- Carries the LED boards of a drone's work lamp, throwing light up, forward and down.
- Datum, mm: the lamp's long axis, lying crosswise; forward is where it shines.
- Boards: four, 14 x 11.8 x 0.8, with a resistor and solder joints on the back. About 0.25 W of heat each.
- Pocket: 21.5 wide, back wall 11.5 behind the axis. In front and below, the lamp stays within a 13.5 radius.
- Ledge: top 11.8 below the axis, reaching from 6.7 to 11.5 behind it. A 2.2 x 6.5 tapping screw comes up through its 1.7 thickness, 9 behind the axis.
- Leads arrive through 8 mm holes in the pocket's sides, on the axis. They end in a connector, 9 x 4.3 x 3.2, inside the lamp, plugged in before the lamp is lowered into its pocket.
- Four a machine: 100 a year.

Four flat boards have to face up, forward and down inside a 13.5 mm radius. A hexagonal drum does it: 20.6 mm across flats gives facets 11.9 mm wide for the 11.8 mm boards, and four of the six are used. Two rims, 14.4 mm apart, place the boards endwise. Their corners reach 13.3 mm, and the back is cut flat 11.2 mm behind the axis to clear the wall.

The drum is hollow with a 1 mm wall. Behind each board a 10 x 8 mm window makes room for the resistor and the leads. Inside, a foot stands on the ledge, takes the tapping screw in a 1.7 mm pilot hole and carries the connector on top. A notch 8 mm wide in each end lets the plugged leads slide past as the lamp goes down.

It is PA12, printed on end so that all facets come out alike.

CAD program (CadQuery, mm):

```python
"""Lamp core."""

import math

import cadquery as cq

WALL = 1.2  # printed shells
PILOT = 1.7
PLAY = 0.3  # a side, between printed faces
NOSE_R = 13.5
POCKET_BACK = 11.5
LEDGE_W = 4.8
LEDGE_T = 1.7
LAMP_SCREW_Y = 9
CORE_FLAT, CORE_L, CORE_RIM, LAMP_BOARD = 10.3, 21, 1.2, (14, 11.8, 0.8)
LAMP_WAY = 8
LAMP_FACETS = (0, 60, 120, 180)
LAMP_PLUG_AT = (0, 7.3, -2)
SIDES = (-1, 1)


def block(x, y, z):
    """A box between three pairs of limits."""
    return (
        cq.Workplane("XY")
        .box(abs(x[1] - x[0]), abs(y[1] - y[0]), abs(z[1] - z[0]))
        .translate((sum(x) / 2, sum(y) / 2, sum(z) / 2))
    )


def hexagon(flat, half_length, x=0):
    """A hexagonal bar along X, sized from its axis to a flat, with corners on Y."""
    return (
        cq.Workplane("YZ", origin=(x, 0, 0))
        .polygon(6, 2 * flat / math.cos(math.pi / 6))
        .extrude(half_length, both=True)
    )


back, foot, rib = POCKET_BACK - PLAY, LEDGE_T - NOSE_R, LAMP_BOARD[0] / 2 + 0.2 + WALL / 2

core = hexagon(CORE_FLAT, CORE_L / 2)
for end in SIDES:
    core = core.union(hexagon(CORE_FLAT + CORE_RIM, WALL / 2, end * rib))
core = core.cut(block((-CORE_L, CORE_L), (back, 20), (-20, 20)))

bore = hexagon(CORE_FLAT - 1, CORE_L).cut(
    block((-2 * CORE_L, 2 * CORE_L), (back - 1, back + 9), (-15, 15))
)
core = core.cut(bore)

core = core.union(block((-4, 4), (POCKET_BACK - LEDGE_W, back), (foot, LAMP_PLUG_AT[2])))  # foot
core = core.cut(
    cq.Workplane("XY", origin=(0, LAMP_SCREW_Y, foot)).circle(PILOT / 2).extrude(6.5)
)

for end in SIDES:  # the plugged leads pass up through these notches as the lamp goes in
    core = core.cut(
        block((end * (rib + WALL / 2), end * CORE_L), (-LAMP_WAY / 2, LAMP_WAY / 2), (foot, 0))
    )

for angle in LAMP_FACETS:  # for the resistor and leads behind each board
    core = core.cut(
        cq.Workplane("XY")
        .box(10, 8, 3)
        .translate((0, 0, CORE_FLAT))
        .rotate((0, 0, 0), (1, 0, 0), angle)
    )

result = core
```
